Central body of a 3 kW laser welding head; 200 a year. It holds the optics in line and loses their heat to water.

Zero: top end, on the beam axis. x down, y left, z front; mm. The four sides' mating faces are 25 from the axis.
- Top: camera tube, M3 at y ±21.
- Left: mirror mount, 28 diameter, centre x 40, reaching y −13; M3 at (x, z) = (24, 16) and (56, −16).
- Right: scanner block, whose beam enters at x 40; M4 at (12, 6) and (63, −19).
- Back: bracket, M5 at x 60 and 96, y ±9.
- Front: sensor plate, M4 at x 123 and 139, y 16.
- Inside: 30 mm lens with its upper face at x 88, held by a ring.
- Window drawer from the left: x 108 to 118, 33 wide, reaching y −16.5; M3 at x 113, z ±20.5.
- Bottom, x 145: air nozzle with a 30 x 10 spigot.
- Water: M5 fittings, left and right.

Stray laser light heats this block, so I want a good conductor that machines cleanly: 6061-T6. With all four faces 25 mm from the axis, 50 mm square bar fits. It is sawn a little long, milled square at both ends to 145 mm, since the camera tube and the nozzle seat there, then bored and drilled from six sides.

Mirror, lens and window share one axis. A 22 mm bore runs right through, and from below it opens to 30 mm for 57 mm. The step at x 88 is the lens's seat, and the same bore takes the ring and the nozzle's spigot, so they share one centre line. M4 set screws from the right hold ring and nozzle.

The drawer's slot stops 8 mm short of the right face, so that side stays closed against dust.

Cooling is one 4.2 mm hole straight across at x 81, just above the lens and 18 mm behind the axis. It keeps 4.9 mm of metal to the bore and as much to the back face, and needs no plugs.

The part in CadQuery (millimetres):

```python
"""Core block. The beam axis lies at z = 140 here, so each z is 140 more than in the brief; x and y are the same."""

import cadquery as cq

BEAM_Z, BLOCK = 140, 50
CORE_LENGTH = 145
MIRROR_X = 40
LENS_X = 88
DRAWER_X = 108
BRACKET_SCREWS = [(x, y) for x in (60, 96) for y in (-9, 9)]
GALVO_SCREWS = [(12, 146), (63, 121)]
SENSOR_PLATE_SCREWS = [(123, 16), (139, 16)]
PITCH = {3: 0.5, 4: 0.7, 5: 0.8}

BACK, FACE = BEAM_Z - BLOCK / 2, BEAM_Z + BLOCK / 2  # the core block's rear and front
ON_BEAM, WATER_AT = (0, BEAM_Z), (81, BACK + 7)
CELL_SCREWS = [(MIRROR_X - 16, BEAM_Z + 16), (MIRROR_X + 16, BEAM_Z - 16)]
DRAWER_SCREWS = [(DRAWER_X + 5, BEAM_Z + s * 20.5) for s in (-1, 1)]
TUBE_SCREWS = [(s * 21, BEAM_Z) for s in (-1, 1)]
KNIFE_GRUB = (140, BEAM_Z)
RING_GRUB = (LENS_X + 12, BEAM_Z)


def holes(plane, level, points, diameter, depth):
    """Cylinders from a level of the plane, along its normal, or against it if the depth is negative."""
    return (
        cq.Workplane(plane)
        .workplane(offset=level)
        .pushPoints(points)
        .circle(diameter / 2)
        .extrude(depth)
    )


def tapped(size, engaged):
    """Depth of blind threads, drilled four pitches deeper than the screw goes."""
    return engaged + 4 * PITCH[size]


block = (
    cq.Workplane("XY", origin=(CORE_LENGTH / 2, 0, BEAM_Z))
    .box(CORE_LENGTH, BLOCK, BLOCK)
    .edges("|X")
    .fillet(2)
)

# parts the mirror's section from the lens's
groove = cq.Workplane("XY", origin=(73, 0, FACE - 2)).box(6, 60, 4, centered=(True, True, False))
block = block.cut(groove)

block = block.cut(holes("YZ", 0, [ON_BEAM], 22, CORE_LENGTH))
block = block.cut(holes("YZ", LENS_X, [ON_BEAM], 30, CORE_LENGTH - LENS_X))
block = block.cut(holes("XZ", BLOCK / 2, [(MIRROR_X, BEAM_Z)], 20, -12))  # beam in
block = block.cut(holes("XZ", -BLOCK / 2, [(MIRROR_X, BEAM_Z)], 28, 40))  # mirror cell

drawer = (
    cq.Workplane("XZ", origin=(DRAWER_X + 5, BLOCK / 2, BEAM_Z))
    .rect(10, 33)
    .extrude(BLOCK / 2 + 17)
    .edges("|Y")
    .fillet(4.5)
)
block = block.cut(drawer)

block = block.cut(holes("XZ", -BLOCK / 2, CELL_SCREWS + DRAWER_SCREWS, 3, tapped(3, 6)))
block = block.cut(holes("YZ", 0, TUBE_SCREWS, 3, tapped(3, 6)))
block = block.cut(holes("XZ", BLOCK / 2, GALVO_SCREWS, 4, -tapped(4, 8)))
block = block.cut(holes("XY", BACK, BRACKET_SCREWS, 5, tapped(5, 7)))
block = block.cut(holes("XY", FACE, SENSOR_PLATE_SCREWS, 4, -tapped(4, 6)))
block = block.cut(holes("XZ", BLOCK / 2, [KNIFE_GRUB, RING_GRUB], 4, -12))

# cooling water
block = block.cut(holes("XZ", -BLOCK / 2, [WATER_AT], 4.2, BLOCK))
block = block.cut(holes("XZ", BLOCK / 2, [WATER_AT], 5, -8))
block = block.cut(holes("XZ", -BLOCK / 2, [WATER_AT], 5, 8))

result = block
```
